- Needed: 3,000 a year, to close the back of a servo motor that is hosed down daily with caustic foam.
- Datum: the joint face on the end shield, with the shaft axis as centre.
- The shield offers a bore of 91, 5 deep, for a spigot with an O-ring 88 x 1.5. Its M3 threads are at (±48.7, ±15.5).
- The shield's outline is a 106 circle with flats 108 across, 62 wide at top and bottom and 42 at the sides.
- Inside, the turning shaft ends 1 mm before the joint face. Its nut reaches 7.5 from the axis.
- IP67: one metre of water presses with about 65 N. Boots and van floors press harder.
- Some 30 mm is free behind the joint.
- Our pressure die gives sound metal only in thin, even walls.

A flat lid with a short spigot can be thin all over, so it suits the pressure die: A380, with a 3 mm plate and a 4 mm spigot wall. Only the spigot, joint face and holes are machined before coating.

The spigot is 90.92 across. Its groove, 88.7 at the bottom, leaves 1.15 mm for the 1.5 mm cord, a squeeze of 23 %. The four screws sit 51 mm from the axis, outside that seal, and are countersunk so that their heads lie flush.

The plate's inner face is level with the joint, 1 mm clear of the shaft. Six ribs, 2 mm deep, stiffen it against knocks. They start 13 mm from the axis, so they stand round the nut and not over it. The outer edge is rounded to 1.5 mm, which helps the coat to hold there.

The model, in CadQuery:

```python
"""Rear cover, drawn in its place on the motor.

z runs backward along the shaft axis from the motor's front flange face, so the joint face is at z = 217.5 (SHIELD_END); y is up.
"""

import math
import cadquery as cq

FRAME = 108
HALF = FRAME / 2
LENGTH = 220.5
FLAT_W, FLAT_DRAFT, EDGE_R = 62, 2, 2
BARREL_R = 53
SIDE_FLAT_W = 42
COVER_T, COVER_EDGE_R = 3, 1.5
SHIELD_END = LENGTH - COVER_T
COVER_STOCK = 0.6
TAIL_D = 14
SPIGOT_PLAY = 0.08
COVER_BORE, COVER_SPIGOT_L, COVER_WALL, COVER_RIBS = 91, 4.8, 4, 6
COVER_GROOVE_D = 88.7
COVER_GROOVE_W = 2
COVER_SCREW = (48.7, 15.5)
COVER_BOLT = (3, 10)
CLEARANCE = {2.5: 2.7, 3: 3.4, 4: 4.5}
COUNTERSINK_D = 6.72  # ISO 10642 M3


def tan(degrees):
    return math.tan(math.radians(degrees))


def corners(x, y):
    return [(x, y), (-x, y), (-x, -y), (x, -y)]


COVER_HOLES = corners(*COVER_SCREW)


def revolved(points):
    """A solid turned about z from (radius, z) corners."""
    return cq.Workplane("XZ").polyline(points).close().revolve(360, (0, 0, 0), (0, 1, 0))


def body_slice(z, height, barrel_r, side_w=FLAT_W):
    """A slice of the body from z: four flats with drafted flanks and rounded edges, on a barrel."""
    flare = HALF / 2 * tan(FLAT_DRAFT)
    plane = cq.Workplane("XY", origin=(0, 0, z))
    body = plane.circle(barrel_r).extrude(height)
    for angle, width in ((0, side_w), (90, FLAT_W), (180, side_w), (270, FLAT_W)):
        flat = (
            cq.Workplane("XY", origin=(0, 0, z))
            .polyline([(HALF / 2, -width / 2 - flare), (HALF, -width / 2), (HALF, width / 2), (HALF / 2, width / 2 + flare)])
            .close()
            .extrude(height)
            .rotate((0, 0, 0), (0, 0, 1), angle)
        )
        body = body.union(flat)
    return body.edges("|Z").fillet(EDGE_R)


COVER_SPIGOT_Z, COVER_SPIGOT_R = SHIELD_END - COVER_SPIGOT_L, (COVER_BORE - SPIGOT_PLAY) / 2
COVER_GROOVE_Z = SHIELD_END - 1.4 - COVER_GROOVE_W
COVER_PROFILE = [(COVER_SPIGOT_R - 0.4, COVER_SPIGOT_Z), (COVER_SPIGOT_R, COVER_SPIGOT_Z + 0.7), (COVER_SPIGOT_R, SHIELD_END)]

inner_r = COVER_SPIGOT_R - COVER_WALL

cover = body_slice(SHIELD_END, COVER_T, BARREL_R, SIDE_FLAT_W).faces(">Z").edges().fillet(COVER_EDGE_R)

# spigot and a shallow room with ribs
spigot = revolved([(0, COVER_SPIGOT_Z), *COVER_PROFILE, (0, SHIELD_END)])
room = (
    revolved([(0, COVER_SPIGOT_Z - COVER_STOCK), (inner_r, COVER_SPIGOT_Z - COVER_STOCK), (inner_r - 0.5, SHIELD_END), (0, SHIELD_END)])
    .faces(">Z")
    .edges()
    .fillet(1.5)
)
cover = cover.union(spigot).cut(room)

rib_l, rib_w, rib_h = inner_r - TAIL_D + 2, 2, 2.5
rib_flare = rib_h * tan(10)
rib = (
    cq.Workplane("XY", origin=((inner_r + TAIL_D) / 2, 0, SHIELD_END - 2))
    .rect(rib_l, rib_w)
    .workplane(offset=rib_h)
    .rect(rib_l + 2 * rib_flare, rib_w + 2 * rib_flare)
    .loft(ruled=True)
)
for i in range(COVER_RIBS):
    cover = cover.union(rib.rotate((0, 0, 0), (0, 0, 1), i * 360 / COVER_RIBS))

groove = (
    cq.Workplane("XY", origin=(0, 0, COVER_GROOVE_Z))
    .circle(FRAME / 2)
    .circle(COVER_GROOVE_D / 2)
    .extrude(COVER_GROOVE_W)
)
cover = cover.cut(groove)

cover = (
    cover.faces(">Z")
    .workplane(origin=(0, 0, LENGTH))
    .pushPoints(COVER_HOLES)
    .cskHole(CLEARANCE[COVER_BOLT[0]], COUNTERSINK_D, 90)
)

result = cover
```
